One shaft drives both wheels of a table-top toy. Design it for 200,000 pieces a year. All places are x from the robot's middle, left positive.

- Bearings: plastic bores of 2.5 mm, at −14.9 to −12.4 and 13.65 to 16.15.
- A plastic gear sits at 7.4 to 10.1 and must not turn or creep along the shaft.
- A neighbouring gear's teeth pass 1.96 mm from the axle line at 5.3 to 6.9.
- The left wheel's hub begins at 16.3, a plastic clutch hub on the right at −16.3. Both are fixed to the shaft; their bores will be made to suit.
- No end may pass 22 mm from the middle.
- Order: gear onto the shaft, shaft from the left through the right bearing, left bearing over its end, then both hubs with a bench press.
- Stall torque is 8 mN m. Greased, indoor use.

Everything on this shaft is pressed on and must not turn, so it has knurls, and a knurl must never be dragged through a bearing. That sets the steps. The journals are 2.4 mm, for 0.1 mm of play in the bores. The ends, from 16.3 mm outward, are only 2 mm, so their knurls pass the bearings and the gear without touching. The gear's seat is 2.7 mm, larger than all it has to slide over.

A collar of 3.4 mm, 0.8 mm wide, stops the gear at 7.4 mm. It clears the neighbouring teeth by 0.26 mm.

The shaft is 42.4 mm long, with flat end faces that can stop the wheels when they are pressed on. Torque hardly matters: 8 mN m gives about 5 MPa in a 2 mm end.

Such steps are quick to form cold: one blow reduces both ends, a second upsets collar and seat, and no steel is cut away. The soft C10C steel is then knurled and nickel plated.

The part in CadQuery (millimetres):

```python
"""Axle. It is drawn along z, which is the brief's x: 0 is the robot's middle, left is positive.

The knurls are not drawn. They run from -20.9 to -16.7, from 7.7 to 9.9 and from 16.7 to 20.9.
"""

import cadquery as cq

WHEEL_X = 16.9
AXLE_D = 2.4
AXLE_END_D = 2
AXLE_L = 42.4
AXLE_TIP = 0.3
GEAR_SEAT_D, COLLAR_D, COLLAR_T = 2.7, 3.4, 0.8
HUB_OUT = 0.6  # both hubs stand out this far from the wheels' inner faces, toward the middle
OUTPUT_X = (7.4, 10.1)
AXLE_STEP = WHEEL_X - HUB_OUT  # the journals end here; the output gear is pressed up to the collar


def axle_profile():
    """Radius and place, from the right end to the left."""
    end = [
        (AXLE_D / 2, AXLE_STEP - 0.4),
        (AXLE_END_D / 2, AXLE_STEP),
        (AXLE_END_D / 2, AXLE_L / 2 - AXLE_TIP),
        (AXLE_END_D / 2 - AXLE_TIP, AXLE_L / 2),
        (0, AXLE_L / 2),
    ]
    low, high = OUTPUT_X
    seat = [
        (AXLE_D / 2, low - COLLAR_T),
        (COLLAR_D / 2, low - COLLAR_T),
        (COLLAR_D / 2, low),
        (GEAR_SEAT_D / 2, low),
        (GEAR_SEAT_D / 2, high - 0.1),
        (AXLE_D / 2, high + 0.2),
    ]
    return [*[(r, -z) for r, z in reversed(end)], *seat, *end]


result = (
    cq.Workplane("XZ")
    .polyline(axle_profile())
    .close()
    .revolve(360, (0, 0, 0), (0, 1, 0))
)
```
